- Joins the bar of a push handle to the front of a rolling cabinet. There is one at each end of the bar, and a single part should serve both. 1,200 a year.
- Distances along the bar are from the handle's middle.
- Bar: round tube, 25 mm outside, ending at 126.7 mm. Its axis runs level, 45 mm in front of the cabinet.
- Cabinet: flat steel, 4 mm thick in all, with a 7 mm hole at 142 mm, level with the bar. The hole can be reached from inside during assembly.
- Nothing should show a screw from the front.
- Load: 150 N, push or pull, which may all come on one end.
- Hands hold it, and it is wiped with ethanol.
- The machine is carried up steps at some sites, so weight counts.

The part has to bring the load from the bar's end to a hole 15 mm further out. So it is a short arm that splays outward to a foot 28 mm wide.

It is milled from 6061 and powder-coated. It weighs about 95 g, where steel would weigh 280, and 1,200 a year hardly pay for a casting die. The profile is the same from above and below, so the part turned over fits the other end.

The bar is glued into a socket 25.4 mm wide and 8 mm deep, which leaves 0.2 mm all round for epoxy and 0.3 mm at the bar's end. With 30 mm of height, 2.3 mm of wall remains above and below the socket.

An M6 screw comes from inside the cabinet into a blind thread 13 mm deep, so none shows. A 150 N pull on the bar pries about the foot's outer edge and loads the screw with 150 × 36 / 17 = 320 N, little for M6. A 12 mm radius rounds the outer front corner.

The part in CadQuery (millimetres):

```python
"""Handle end. The right-hand end, about the bar's axis; turned over, it is the left-hand one.

x runs outward from the socket's mouth, 119 mm from the handle's middle; y runs towards the cabinet.
"""

import cadquery as cq

HANDLE_OFF = 45
HANDLE_D = 25
END_H, END_R, END_NOSE, END_FOOT, END_SCREW, END_SOCKET = 30, 12, 11, (12, 40), 23, 8  # the ends splay out to their feet

END_TAP, END_DRILL = 13, 17

outline = [
    (0, -END_H / 2),
    (END_NOSE, -END_H / 2),
    (END_FOOT[1], HANDLE_OFF),
    (END_FOOT[0], HANDLE_OFF),
    (0, END_H / 2),
]

end = (
    cq.Workplane("XY")
    .polyline(outline)
    .close()
    .extrude(END_H / 2, both=True)
    .edges(cq.selectors.NearestToPointSelector((END_NOSE, -END_H / 2, 0)))
    .fillet(END_R)
    .faces("|Z")
    .edges()
    .chamfer(1)
)

socket = cq.Workplane("YZ").circle((HANDLE_D + 0.4) / 2).extrude(END_SOCKET)
foot = cq.Workplane("XZ", origin=(END_SCREW, HANDLE_OFF, 0))
end = (
    end.cut(socket)
    .cut(foot.circle(6 / 2).extrude(END_TAP))
    .cut(foot.circle(5 / 2).extrude(END_DRILL))
)

result = end
```
